In a robot's lift, a ball screw pulls two crank arms through this part, which holds the screw's nut and swivels between the arms. From the screw's axis, the arms' inner faces lie 45.5 mm to each side, and their bushes' flanges stand 1 mm proud. Each arm turns on a shoulder screw, 12 mm in diameter and 12 mm long, with 16 mm of M10 thread, whose axis crosses the screw's at right angles. The nut has a 36 mm body and a 10 mm flange with six 6.6 mm holes on a 47 mm circle, four of them at 45° to the pins. The flange is on the side away from the motor, and the nut is pulled toward the motor with up to 3.5 kN, or pushed away from it as hard if the lift is driven onto its lower stop. Allow 35 mm above and below the axis. Yearly need: 500.

The pull has to go from the nut's flange to two pins in line. A milled block of 6061-T6 does this in one piece, 88 mm wide, 50 high and 24 thick. The width leaves 0.5 mm to each bush flange. The nut's flange bears against the block under load, so the four M6 screws then only hold it in place. At the lower stop they take the push, 0.9 kN each, where an M6 of class 8.8 bears 11.6 kN.

The 36 mm bore leaves 7 mm above and below. Each pin takes 1.75 kN at 49.5 mm from the axis. Even if the flange supported the block only 20 mm out, bending would be 52 N m, or 38 MPa in those two strips. Under the push, the screws hold the block 16.6 mm out, which makes 58 N m and 43 MPa.

The M10 threads start below a 12 mm seat, 2 mm deep. The pin's shoulder sits in it, so the thread carries no shear. The bore is machined from the flange's side, and the block is then stood on each end for the pins. The thread ends 19 mm from the block's end, and the pin reaches 18 mm. The 8.5 mm tap drill goes 22 mm deep at full width, and its 118° point, 2.55 mm long, leaves 1.4 mm of wall before the finished bore, which lies 26 mm from the end. With a thread 1.5 mm longer, the point would come to 26.05 mm and just prick the bore.

CAD program (build123d, mm):

```python
"""Nut carrier. The screw runs along z, with the nut's flange at +z; the pins lie along x, and y is up."""

import math
from build123d import *

def sin(degrees):
    return math.sin(math.radians(degrees))


def cos(degrees):
    return math.cos(math.radians(degrees))


def tan(degrees):
    return math.tan(math.radians(degrees))


def circle_of(r, count, start=0):
    return [(r * cos(start + 360 * k / count), r * sin(start + 360 * k / count)) for k in range(count)]


SIDES = (-1, 1)
PITCH = {3: 0.5, 4: 0.7, 5: 0.8, 6: 1, 8: 1.25, 10: 1.5}
BLOCK_W = 88
CARRIER, CARRIER_BORE = (BLOCK_W, 50, 24), 36
NUT_SCREWS = circle_of(23.5, 4, 45)
NUT_THREAD = 13
TRUNNION_THREAD = 19  # the pin reaches 18, and the drill's point stays 1.4 short of the bore
TRUNNION_SEAT = (12, 2)
UP = (Align.CENTER, Align.CENTER, Align.MIN)


def rod(d, z0, z1, at=((0, 0),), plane=Plane.XY, mode=Mode.ADD, draft=0):
    """Round bosses from z0 to z1 on a plane; d holds at z0, and draft narrows them toward z1."""
    way, length = Rot(0 if z1 > z0 else 180, 0, 0), abs(z1 - z0)
    with Locations(*[plane.location * Pos(u, v, z0) * way for u, v in at]):
        if draft:
            return Cone(d / 2, d / 2 - length * tan(draft), length, align=UP, mode=mode)
        return Cylinder(d / 2, length, align=UP, mode=mode)


def bore(d, z0, z1, at=((0, 0),), plane=Plane.XY, draft=0):
    return rod(d, z0, z1, at, plane, Mode.SUBTRACT, draft)


def tapped(d, z0, z1, at=((0, 0),), plane=Plane.XY):
    """Blind threads from z0 to z1, drilled two pitches deeper."""
    bore(d, z0, z1, at, plane)
    bore(round(d - PITCH[d], 1), z1, z1 + math.copysign(2 * PITCH[d], z1 - z0), at, plane)


def trunnion_threads():
    """Each pin's shoulder is let in, so that its thread carries no shear."""
    for s in SIDES:
        bore(TRUNNION_SEAT[0], s * BLOCK_W / 2, s * (BLOCK_W / 2 - TRUNNION_SEAT[1]), plane=Plane.YZ)
        tapped(10, s * BLOCK_W / 2, s * (BLOCK_W / 2 - TRUNNION_THREAD), plane=Plane.YZ)


half = CARRIER[2] / 2
with BuildPart() as carrier:
    Box(*CARRIER)
    bore(CARRIER_BORE, -half, half)  # H7 for the SFU2005 nut
    bore(CARRIER_BORE + 1, half, half - 0.5, draft=45)
    tapped(6, half, half - NUT_THREAD, NUT_SCREWS)
    trunnion_threads()

result = carrier.part
```
